- Drives a flail rotor through two B-section V-belts (17 × 11 mm).
- The driving pulley has a 125 mm pitch diameter and turns at 3,210 rpm; the rotor needs about 2,870 rpm.
- Datum: the shoulder of the rotor's shaft. The shaft's seat is 25 mm in diameter and 44.5 mm long, with a key of 8 × 7 × 32 mm centred 23 mm out and standing 3 mm proud.
- Belt centres lie 33 and 52 mm from the datum.
- A 40 mm washer, 6.4 mm thick, and an M10 screw hold the pulley on the shaft's end.
- A cover leaves 88 mm of radius and 85 mm of length.
- 34 N m peak. Dust. 300 a year.

The speed ratio fixes the pitch diameter: 125 × 3,210 / 2,870 = 140 mm, which gives 148.4 mm outside. Cast iron suits belt grooves, and the rim runs at only 22 m/s. I turn it from bar, with bore and grooves in one chucking, so that the grooves run true to the shaft.

The belts lie well out from the shoulder, so a 56 mm hub bridges the first 20.5 mm and a 44 mm wide rim follows. Both grooves are 14 mm deep at 34°.

A recess in the outer face, 104 mm across and 18 mm deep, holds washer and screw head within the rim. It leaves 8 mm of iron under the outer groove. The bore is then 46.5 mm long, 2 mm more than the shaft's seat, so the washer clamps the pulley.

The keyway is broached. At 34 N m the key presses on its side with 2.7 kN over 24 × 3 mm, which is 38 MPa.

The part in build123d (millimetres):

```python
"""Large pulley."""

import math
from build123d import *

SIDES = (-1, 1)
B_BELT = (17, 11, 4.2)  # top width, height, pitch line below the top
A_BELT = (13, 8, 3.3)
GROOVE_ANGLE = 34
LARGE_PULLEY = 140  # pitch diameter
GROOVE_PITCH = 19
GROOVE_DEPTH = 14
PULLEY_HUB_D = 56
PULLEY_HUB_L = 20.5
PULLEY_RIM = 44
PULLEY_RECESS = 18
PULLEY_BORE = 25
PULLEY_L = PULLEY_HUB_L + PULLEY_RIM
PULLEY_GROOVES = [PULLEY_HUB_L + (PULLEY_RIM + s * GROOVE_PITCH) / 2 for s in SIDES]
GENERATOR_GROOVE = 11
KEY_W = 8  # DIN 6885
KEY_TOP = 3.3


def outline(points):
    """A face through (u, v) corners; (u, v, r) rounds that corner."""
    ends, edges = [], []
    for k, p in enumerate(points):
        a, b, c = (Vector(*q[:2]) for q in (points[k - 1], p, points[(k + 1) % len(points)]))
        if len(p) < 3 or not p[2]:
            ends.append((b, b))
            continue
        u, v = (a - b).normalized(), (c - b).normalized()
        half = math.radians(u.get_angle(v)) / 2
        ends.append((b + u * (p[2] / math.tan(half)), b + v * (p[2] / math.tan(half))))
        edges.append(Edge.make_three_point_arc(ends[-1][0], b + (u + v).normalized() * (p[2] / math.sin(half) - p[2]), ends[-1][1]))
    edges += [Edge.make_line(ends[k - 1][1], ends[k][0]) for k in range(len(ends)) if (ends[k - 1][1] - ends[k][0]).length > 1e-6]
    face = Face(Wire.combine(edges)[0])
    return face if face.normal_at().Z > 0 else -face


def keyed_bore(d):
    with BuildSketch() as bore:
        Circle(d / 2)
        Rectangle(d / 2 + KEY_TOP, KEY_W, align=(Align.MIN, Align.CENTER))
    return bore.sketch


def groove(d, rim, z, belt):
    """The four corners of a V-groove of pitch diameter d, in a rim of that radius."""
    top, _, above = belt
    flank = math.tan(math.radians(GROOVE_ANGLE / 2))
    root = d / 2 + above - GROOVE_DEPTH * top / B_BELT[0]
    half = lambda r: top / 2 + (r - d / 2 - above) * flank
    return [(rim, z - half(rim)), (root, z - half(root)), (root, z + half(root)), (rim, z + half(rim))]


d = LARGE_PULLEY
generator = False
drum = False

rim = d / 2 + B_BELT[2]
if generator:
    start = [(rim - 1, 0), (rim, 1), *groove(d, rim, GENERATOR_GROOVE, A_BELT)]
elif drum:
    start = [(rim - 1, 0), (rim, 1)]
else:
    start = [(PULLEY_HUB_D / 2 - 1, 0), (PULLEY_HUB_D / 2, 1), (PULLEY_HUB_D / 2, PULLEY_HUB_L), (rim, PULLEY_HUB_L)]
grooves = [corner for z in PULLEY_GROOVES for corner in groove(d, rim, z, B_BELT)]
with BuildPart() as part:
    with BuildSketch(Plane.XZ):
        add(outline([(0, 0), *start, *grooves, (rim, PULLEY_L - 1), (rim - 1, PULLEY_L), (d / 2 - 18, PULLEY_L),
                     (d / 2 - 18, PULLEY_L - PULLEY_RECESS), (0, PULLEY_L - PULLEY_RECESS)]))
    revolve(axis=Axis.Z)
    extrude(keyed_bore(PULLEY_BORE), amount=PULLEY_L, mode=Mode.SUBTRACT)

result = part.part
```
